Each rotor of a spraying drone has two folding blades. They turn on bolts between a hub below and this part above.

1. Two M6 cap screws, 70 mm apart, pass through this part and thread into the hub.
2. Each screw clamps a steel bush, 10 mm outside, on which the blade's eye turns. Friction washers of 28 mm lie above and below the eye, and the eye is 31 mm across.
3. At 4,400 rpm each blade pulls outward with about 4.6 kN. Hub and this part share that equally.
4. The blades must swing more than 100 degrees either way from straight out.
5. It spins in spray and dust, so it must be balanced and must not corrode.
6. Four per aircraft, 2,000 a year.

The two blades pull in opposite directions, so this part is a tie between two bolts. It is milled from 6061-T6 flat bar, turned over and faced, then anodised.

Over each eye is a disc of 31 mm, 3 mm thick, which covers the whole washer. Between the discs the bar narrows to 14 mm to save mass. A rib of the same width, 6.5 mm high in all, runs from screw to screw and stiffens the bar between them. At the waist the section is about 90 mm², and half a blade's pull gives 2,300/90 = 26 MPa.

The screw heads sit in flat seats of 10.5 mm, 2 mm below the rib's top, with 4.5 mm of metal under them. The holes are 6.2 mm. The top edges are bevelled by 1.2 mm. Both halves are alike, which keeps the bar balanced.

The part in FreeCAD (millimetres):

```python
"""Clamp bar."""

import math

import FreeCAD as App
import Part
from FreeCAD import Vector

SIDES = (1, -1)

BOLT_Y = 35
BOSS_D = 31
BAR_T, BAR_H, BAR_W, BAR_BEVEL, BAR_SEAT = 3, 6.5, 14, 1.2, (10.5, 4.5)  # the bolts' seats: diameter, height
BAR_HOLE_D = 6.2
BAR_FILLET = 4


def bar_sketch():
    """The flat outline: a strip with a round boss at each end, filleted where they meet."""
    boss = Vector(0, BOLT_Y, 0)
    x = BAR_W / 2 + BAR_FILLET
    reach = BOSS_D / 2 + BAR_FILLET
    centre = Vector(x, BOLT_Y - math.sqrt(reach**2 - x**2), 0)
    to_boss = (boss - centre) * (1 / reach)
    middle = Vector(-1, 0, 0) + to_boss
    middle.normalize()

    start = Vector(BAR_W / 2, centre.y, 0)
    mid = centre + middle * BAR_FILLET
    end = centre + to_boss * BAR_FILLET
    top = Vector(0, BOLT_Y + BOSS_D / 2, 0)
    start_l, mid_l, end_l = [Vector(-p.x, p.y, 0) for p in (start, mid, end)]

    edges = []
    for s in SIDES:
        edges += [
            Part.LineSegment(start_l * -s, start * s).toShape(),
            Part.Arc(start * s, mid * s, end * s).toShape(),
            Part.Arc(end * s, top * s, end_l * s).toShape(),
            Part.Arc(end_l * s, mid_l * s, start_l * s).toShape(),
        ]
    return Part.Face(Part.Wire(edges))


def slot_sketch():
    r = BAR_W / 2
    edges = []
    for s in SIDES:
        edges += [
            Part.LineSegment(Vector(s * r, -s * BOLT_Y, 0), Vector(s * r, s * BOLT_Y, 0)).toShape(),
            Part.Arc(
                Vector(s * r, s * BOLT_Y, 0),
                Vector(0, s * (BOLT_Y + r), 0),
                Vector(-s * r, s * BOLT_Y, 0),
            ).toShape(),
        ]
    return Part.Face(Part.Wire(edges))


plate = bar_sketch().extrude(Vector(0, 0, BAR_T))
rib = slot_sketch().extrude(Vector(0, 0, BAR_H))
rib = rib.makeChamfer(BAR_BEVEL, [e for e in rib.Edges if e.BoundBox.ZMin > BAR_H - 0.01])
part = plate.fuse(rib).removeSplitter()

for s in SIDES:
    part = part.cut(Part.makeCylinder(BAR_SEAT[0] / 2, BAR_H, Vector(0, s * BOLT_Y, BAR_SEAT[1])))
    part = part.cut(Part.makeCylinder(BAR_HOLE_D / 2, BAR_SEAT[1] + 2, Vector(0, s * BOLT_Y, -1)))

result = part
Part.show(result)
```
